One finger should both release and raise the lid of a pool robot. The latch rides in the lid. Datum: y forward and z up from its pivot, x from the middle.

- Pivot: two 3 mm pins, held in the latch, which turn in eyes of the lid from x ±38.9 outward.
- Bay in the lid: 77 mm wide, with its front edge at y +11.5.
- Catch on the robot: a fixed bar, 24 mm wide between its arms, with its rear face at y −0.2 and its underside at z −15.
- Return spring: 6 mm across, 4.8 mm inside, at y +6.8, from a shelf of the lid at z −7.6, whose rear edge, at y −0.5, stops the leg when the latch is shut.
- Swing: 12°, rear edge up.
- The shell's rear wall has a slot under the latch, from z +0.8 to +4.4 and 68 to 73 mm wide. It must be closed when shut, since the pump draws on the hull.
- The lid must snap shut when pushed.
- Hold: 8 N if the robot is turned over.
- Pool water and sun; 30,000 a year.

Lifting the rear edge has to pull the hooks out backward, so they hang below the pivot. At 15.3 mm below it, 12° moves them 15.3 × sin 12° = 3.2 mm. They reach 2 mm under the bar, and so come clear by about 1.2 mm. Further pull then raises the lid.

The leg is 22 mm wide and carries two hooks. Their undersides slope, so the bar pushes them back as the lid is shut. The spring sits ahead of the pivot, on a tapered peg, and presses the rear edge down again.

Acetal slides well on the bar, is tough at the thin leg and takes up little water; but chlorine and sunlight attack it, so its life in pool water and in the sun is to be tested. The latch is injection moulded and parted at its underside. Two slides from the front form the hooks, and side pins core the eyes.

The plate is 76 mm wide, with a finger scoop of 60 mm in its top. An apron under the rear edge fills the wall's slot with 0.2 mm of play, and swings out of it with the latch.

The model, in CadQuery:

```python
"""Latch, drawn where it sits in the robot: the pivot, the brief's datum, lies at y = -320 and z = 196."""

import math
import cadquery as cq

DRAFT = 1
PLAY = 0.3  # between mouldings
RIM = ((0, 14), (50, 11), (84, 4), (103, -8), (114, -30), (123, -73), (128, -150), (128, -225), (123, -272), (114, -298), (97, -316), (57, -327), (0, -330))
LATCH_Y, LATCH_Z, LATCH_SWING = -320, 196, 12  # lifting the latch's rear edge draws its hooks back, and then lifts the lid
LATCH_LEG, LEG_HALF, LEG_LOW, HOOK, HOOK_GAP = -320.5, 11, 176, 2, 3  # the leg's front face; the hooks reach so far under the catch
CATCH_Y = LATCH_LEG + PLAY
CATCH_Z = 181
SPRING_Y = -313.2
SPRING_PEG = 4.2
LATCH_HALF, LATCH_FRONT, LATCH_REAR, LATCH_CORNER, LATCH_UNDER = 38, -308.5, -334, 7, 200.6
DISH_HALF, DISH_Y, DISH_LOW = 30, -317, 202.8
APRON_HALF, APRON_LOW = 34, 197


def slope(degrees):
    return math.tan(math.radians(degrees))


def pad(x0, x1, y0, y1, z0, z1, draft=DRAFT, corner=0):
    """A rib or pocket with the given outline at z0, narrowing toward z1."""
    if draft < 0 and not corner:
        grow = abs(z1 - z0) * slope(-draft)
        return pad(x0 - grow, x1 + grow, y0 - grow, y1 + grow, z1, z0, -draft)
    outline = cq.Sketch().rect(abs(x1 - x0), abs(y1 - y0))
    if corner:
        outline = outline.vertices().fillet(corner)
    place = cq.Plane(((x0 + x1) / 2, (y0 + y1) / 2, z0), (1, 0, 0), (0, 0, math.copysign(1, z1 - z0)))
    return cq.Workplane(place).placeSketch(outline).extrude(abs(z1 - z0), taper=draft)


def contour(points, z, inset=0):
    """A smooth outline through half of its points, mirrored about x = 0."""
    spots, moved = [cq.Vector(x, y, z) for x, y in points], []
    for k, p in enumerate(spots):
        if p.x == 0:
            way = cq.Vector(1 if k == 0 else -1, 0, 0)
        else:
            before, after = p - spots[k - 1], spots[k + 1] - p
            way = (before * (1 / before.Length ** 2) + after * (1 / after.Length ** 2)).normalized()
        moved.append(p - cq.Vector(-way.y, way.x, 0) * inset)
    right = cq.Edge.makeSpline(moved, tangents=[cq.Vector(1, 0, 0), cq.Vector(-1, 0, 0)])
    return cq.Wire.assembleEdges([right, right.mirror("YZ")])


def both(solid):
    """A feature and its mirror image on the other side."""
    return solid.mirror("YZ", union=True)


def rim_prism(inset, z0, z1, draft=DRAFT):
    """The rim's outline as an upright body that narrows toward z1."""
    wires = [contour(RIM, z0, inset), contour(RIM, z1, inset + abs(z1 - z0) * slope(draft))]
    return cq.Workplane(obj=cq.Solid.makeLoft(wires, True))


def apron_prism():
    """The outline of the latch's apron, drawn through the shell's rear wall."""
    return (
        cq.Workplane("XZ", origin=(0, LATCH_Y, 0))
        .polyline([(-APRON_HALF, APRON_LOW), (APRON_HALF, APRON_LOW), (LATCH_HALF - 1.5, LATCH_UNDER), (1.5 - LATCH_HALF, LATCH_UNDER)])
        .close()
        .extrude(20)
    )


def lug(x0, x1, y, z, r, top=215):
    """A hanging eye round a pin along X."""
    return (
        cq.Workplane("YZ", origin=(x0 - 1, 0, 0))
        .moveTo(y - r, z)
        .threePointArc((y, z - r), (y + r, z))
        .lineTo(y + r + 0.5, top)
        .lineTo(y - r - 0.5, top)
        .close()
        .extrude(x1 - x0 + 2)
        .intersect(pad(x0, x1, y - r - 1, y + r + 1, z - r - 1, top, -0.5))
    )


leg = LATCH_LEG
latch = (
    cq.Workplane("YZ")
    .polyline([(LATCH_FRONT, 205.9), (LATCH_REAR + 1.5, 203.8), (LATCH_REAR, 202.8), (LATCH_REAR, LATCH_UNDER), (LATCH_FRONT, LATCH_UNDER)])
    .close()
    .extrude(LATCH_HALF, both=True)
    .intersect(pad(-LATCH_HALF, LATCH_HALF, LATCH_FRONT, LATCH_REAR, LATCH_UNDER, 210, 1, LATCH_CORNER))
)

swung = pad(-LATCH_HALF - 0.2, LATCH_HALF + 0.2, LATCH_FRONT - 0.1, -350, 190, 215, 0, LATCH_CORNER).rotate(
    (0, LATCH_Y, LATCH_Z), (1, LATCH_Y, LATCH_Z), LATCH_SWING
)
latch = latch.intersect(swung)  # drawn back, its front lies on the lid

scoop = pad(-DISH_HALF, DISH_HALF, 1.5, -17, 0, 4, -45, 4).rotate((0, 0, 0), (1, 0, 0), -5).translate((0, DISH_Y, DISH_LOW))
latch = latch.cut(scoop)  # finger scoop

apron = rim_prism(-1.4, LATCH_UNDER + 1, APRON_LOW - 1).cut(rim_prism(0.6, APRON_LOW - 1, LATCH_UNDER + 1)).intersect(apron_prism())
latch = latch.union(apron)  # shuts the slot in the shell
latch = latch.union(both(lug(LATCH_HALF - 4.2, LATCH_HALF - 0.6, LATCH_Y, LATCH_Z, 3.6, LATCH_UNDER + 0.5)))

# leg and hooks
hooks = (
    cq.Workplane("YZ")
    .polyline([
        (leg, LATCH_UNDER + 1),
        (leg, CATCH_Z - PLAY),
        (CATCH_Y + HOOK, CATCH_Z - PLAY),
        (CATCH_Y + HOOK, CATCH_Z - 1),
        (leg - 0.5, LEG_LOW),
        (leg - 2, LEG_LOW),
        (leg - 2.8, CATCH_Z),
        (leg - 3.2, LATCH_UNDER + 1),
    ])
    .close()
    .extrude(LEG_HALF, both=True)
    .intersect(pad(-LEG_HALF, LEG_HALF, leg + 5, leg - 5, LATCH_UNDER + 1, LEG_LOW - 1, 0.6))
)
latch = latch.union(hooks)
latch = latch.cut(pad(-HOOK_GAP, HOOK_GAP, leg, leg + 4, LATCH_UNDER, LEG_LOW - 1, -0.6))

spring_peg = cq.Solid.makeCone(
    SPRING_PEG / 2, SPRING_PEG / 2 - 3 * slope(5), 3, cq.Vector(0, SPRING_Y, LATCH_UNDER), cq.Vector(0, 0, -1)
)
latch = latch.union(cq.Workplane(obj=spring_peg))

pin = cq.Workplane("YZ", origin=(LATCH_HALF - 5, LATCH_Y, LATCH_Z)).circle(3 / 2).extrude(6)
latch = latch.cut(both(pin))

result = latch
```
